- The underside of a robot's welded, horizontal box arm. x runs from the carriage plate's face, y from the arm's middle.
- Side plates, 8 mm thick, inner faces 184 mm apart; the box is 133 mm deep near the elbow.
- Outer end: a round elbow hub, 230 mm across, at x = 883.
- A 30 mm stop pin passes down at x = 725, held above the floor. In a crash it may bend up to 12 mm here.
- Two M18 x 1 sensors at (692, ±58), and a M10 x 1 grease point at (225, -50), both fitted from below.
- Cables leave the box through its back near x = 85, y = -44; a hand must reach them from below. A cover, 160 x 90 mm, with M4 screws on 140 x 70 mm, closes the opening.
- Loads, when the brake stops a falling load: 4.5 kN m bending at the carriage, 1.9 kN m twist.
- 200 a year.

Twist is what this plate is for: it closes the box. With walls 192 and 125 mm apart, 1.9 kN m makes 1.9 × 10⁶ / (2 × 192 × 125 × 8) = 4.9 MPa in 8 mm plate. Stress is no problem, and the thickness gives stiffness, easy welding to the 8 mm sides and enough thread for the sensors. Laser-cut S235 suits it.

The blank is 184 mm wide and 811 mm long, with its end cut to the hub's curve. I stop it short of a sharp point at each side, where the horns would burn away in welding.

Round the pin I cut a 62 mm hole. That leaves 16 mm all round, so a bending pin doesn't tear the floor, and 12 mm of plate towards the hub. The hand opening is a slot of 120 x 70 mm at (110, -30), with four M4 threads for its cover. The long lower edges are broken; the threads are cut from below after welding.

Left sharp, the hand opening's edges would cut a hand or wrist that reaches through. So I break the opening by 0.5 mm at 45 degrees all round, on the upper and the lower face.

CAD program (CadQuery, mm):

```python
"""Arm floor."""

import math
import cadquery as cq

INNER_ARM = 1090  # slew axis to elbow axis
EDGE_BREAK = 0.5  # at 45 degrees, on the long lower edges and round the hand opening
POST_FRONT = -120
BLOCK_H = 55
PAD_T = 12
RAIL_Y = POST_FRONT - PAD_T
CARRIAGE_T = 20
CARRIAGE_BACK = RAIL_Y - BLOCK_H
CARRIAGE_FRONT = CARRIAGE_BACK - CARRIAGE_T
ARM_W = 200
ARM_T = 8
ARM_KNEE = 720
HUB_D = 230
ARM_SPAN = INNER_ARM + CARRIAGE_FRONT  # carriage plate to elbow axis
ARM_INSIDE = ARM_W - 2 * ARM_T
ARM_L = ARM_SPAN - math.sqrt(HUB_D ** 2 - ARM_INSIDE ** 2) / 2
ARM_TIP = ARM_L - ARM_KNEE - 3  # floor and back end short of the sides, which blunts their horns
ELBOW_SWITCHES = [(ARM_SPAN - 191, y) for y in (-58, 58)]
PIN_R = 158
PIN_ROOM = 62
PIN_X = ARM_SPAN - PIN_R
HAND_HOLE = (120, 70)
ARM_HAND = (110, -30)
HAND_SCREWS = [(x, y) for x in (-70, 70) for y in (-35, 35)]
ARM_NIPPLE = (225, -50)

hand_opening = cq.selectors.BoxSelector(
    (ARM_HAND[0] - HAND_HOLE[0] / 2 - 1, ARM_HAND[1] - HAND_HOLE[1] / 2 - 1, -1),
    (ARM_HAND[0] + HAND_HOLE[0] / 2 + 1, ARM_HAND[1] + HAND_HOLE[1] / 2 + 1, ARM_T + 1),
)

floor = (
    cq.Workplane("XY")
    .rect(ARM_KNEE + ARM_TIP, ARM_INSIDE, centered=(False, True))
    .extrude(ARM_T)
    .faces("<Z").edges("|X").chamfer(EDGE_BREAK)
    .pushPoints([(ARM_SPAN, 0)]).circle(HUB_D / 2).cutBlind(ARM_T)
    .pushPoints([(PIN_X, 0)]).circle(PIN_ROOM / 2).cutBlind(ARM_T)
    .pushPoints([ARM_HAND]).slot2D(*HAND_HOLE).cutBlind(ARM_T)
    .faces("|Z").edges(hand_opening).chamfer(EDGE_BREAK)  # the hand opening, on the lower and the upper face
    .pushPoints(ELBOW_SWITCHES).circle(18 / 2).cutBlind(ARM_T)  # M18 x 1
    .pushPoints([ARM_NIPPLE]).circle(10 / 2).cutBlind(ARM_T)  # M10 x 1
    .pushPoints([(ARM_HAND[0] + x, ARM_HAND[1] + y) for x, y in HAND_SCREWS])
    .circle(4 / 2).cutBlind(ARM_T)  # M4
)

result = floor
```
